A wall printer's operator works on a tablet, 245 x 146 x 10 mm and 0.63 kg, its back edges chamfered 2 mm, and presses on it with up to 200 N; this piece holds it on its arm. From the tablet's centre, seen from the front, the arm lies behind, 40 mm wide and centred 26 mm to the left, with two M4 holes 27 mm up and 22 mm apart. Clips 36 mm wide and 7 deep hook over the top and bottom edges, each with two M3 threads 22 mm apart, 3.5 mm outside the edge. Plugs leave the right edge 24 and 56 mm below centre. A moving plate passes 28.5 mm from the tablet's left edge, and ISO 13854 asks for 25 mm between it and anything fixed. 300 a year, indoors.

On the left only 28.5 − 25 = 3.5 mm is free beside the tablet. That sets the sheet: 3 mm of 5052 and 0.3 mm of play make 3.3 mm.

The side arms are a band only 20 mm wide, turned up at both ends to 1 mm above the screen. Being at mid height, it leaves the plugs on the right edge free. The bends have an inside radius of 3 mm, and a square-edged tablet would ride 1.7 mm up them; with the 2 mm chamfer a centred tablet touches them by only 0.08 mm, which the band gives. Behind the tablet the sheet widens to 100 x 130 mm to spread a press on the screen. A 36 mm tongue runs on to 81 mm above and below the centre and carries the clips, whose M3 screws come from behind.

Two M4 studs are pressed into 4 mm holes, so the tablet and cradle go onto the arm as one and nothing stands up under the tablet. The blank is cut by laser, bent twice and clear anodised.

The part in build123d (millimetres):

```python
"""Tablet cradle."""

from collections import namedtuple
from build123d import *

UP = (0, 0, 1)
DOWN = (0, 0, -1)
RIGHT = (1, 0, 0)
BACK = (0, 1, 0)
BOTH = (-1, 1)
CUT = Mode.SUBTRACT
Screws = namedtuple("Screws", "standard d length places")


def spots(points, way=UP, along=None):
    """A place at each point, with its z axis along way."""
    return [Plane(p, x_dir=along or (BACK if abs(Vector(way).X) > 0.9 else RIGHT), z_dir=way).location for p in points]


BUTTON = "ISO7380"
SUNK = "ISO10642"
CLEARANCE = {3: 3.4, 4: 4.5, 5: 5.5, 6: 6.6, 8: 9}
TABLET_W = 245
TABLET_H = 146
TABLET_T = 10
TABLET_TILT = 55
TABLET = Pos(26, -147, 824) * Rot(TABLET_TILT, 0, 0)
CRADLE_T = 3
CLIP_L = 36
CLIP_W = 7
CLIP_SCREWS = Screws(BUTTON, 3, 8, spots([(s * 11, CLIP_W / 2, -CRADLE_T) for s in BOTH], DOWN))
CLIPS = [Rot(0, 0, a) * Pos(0, TABLET_H / 2, -TABLET_T) for a in (0, 180)]
CRADLE_STUDS = spots([(s * 11 - TABLET.position.X, 27, -TABLET_T) for s in BOTH], DOWN)


def rounds(d, z0, z1, places=(Pos(),), mode=Mode.ADD):
    """A boss, or with CUT a hole, from z0 to z1 along each place's axis."""
    with Locations(*[p * Pos(0, 0, (z0 + z1) / 2) for p in places]):
        Cylinder(d / 2, z1 - z0, mode=mode)


def pad(sketch, z0, z1, plane=Plane.XY, mode=Mode.ADD):
    extrude(plane.offset(z0) * sketch, amount=z1 - z0, dir=plane.z_dir, mode=mode)


def outline(points, radius=0):
    turn = sum(a[0] * b[1] - a[1] * b[0] for a, b in zip(points, points[1:] + points[:1]))
    with BuildSketch() as s:
        Polygon(*(points if turn > 0 else points[::-1]), align=None)
        if radius:
            fillet(s.vertices(), radius)
    return s.sketch


def oblong(u0, u1, v0, v1, radius=0):
    return outline([(u0, v0), (u1, v0), (u1, v1), (u0, v1)], radius)


def bent(path, t, radius=None):
    """The section of a bent sheet that lies to the left of path. The inside radius is one thickness unless given."""
    radius, path = radius or t, [Vector(*p) for p in path]
    ways = [(b - a).normalized() for a, b in zip(path, path[1:])]
    lefts = [Vector(-w.Y, w.X) for w in ways]
    other = [p + (a + b) * (t / (1 + a.dot(b))) for p, a, b in zip(path, lefts[:1] + lefts, lefts + lefts[-1:])]
    with BuildSketch() as s:
        Polygon(*[(p.X, p.Y) for p in path + other[::-1]], align=None)
        for k in range(1, len(path) - 1):
            outer, inner = (path[k], other[k]) if ways[k - 1].cross(ways[k]).Z > 0 else (other[k], path[k])
            fillet(s.vertices().sort_by_distance(outer)[0], radius + t)
            fillet(s.vertices().sort_by_distance(inner)[0], radius)
    return s.sketch


def at(frames, screws):
    """The same screws, seen from outside each of those frames."""
    return screws._replace(places=[f * p for f in (frames if isinstance(frames, list) else [frames]) for p in screws.places])


def clearance_holes(*sets):
    for s in sets:
        rounds(CLEARANCE[s.d], -s.length, 0, s.places, CUT)
        if s.standard == SUNK:
            with Locations(*s.places):
                Cone(s.d / 2, 1.12 * s.d, 0.62 * s.d, align=(Align.CENTER, Align.CENTER, Align.MAX), mode=CUT)


side, under, reach = TABLET_W / 2 + 0.3 + CRADLE_T, -TABLET_T - CRADLE_T, TABLET_H / 2 + CLIP_W + 1
with BuildPart() as p:
    pad(bent([(-side, 1), (-side, under), (side, under), (side, 1)], CRADLE_T), -10, 10, Plane.XZ)
    pad(oblong(-CLIP_L / 2, CLIP_L / 2, -reach, reach, 2), under, -TABLET_T)
    pad(oblong(-50, 50, -65, 65, 10), under, -TABLET_T)
    rounds(4, 0, CRADLE_T, CRADLE_STUDS, CUT)
    clearance_holes(at(CLIPS, CLIP_SCREWS))

result = p.part
```
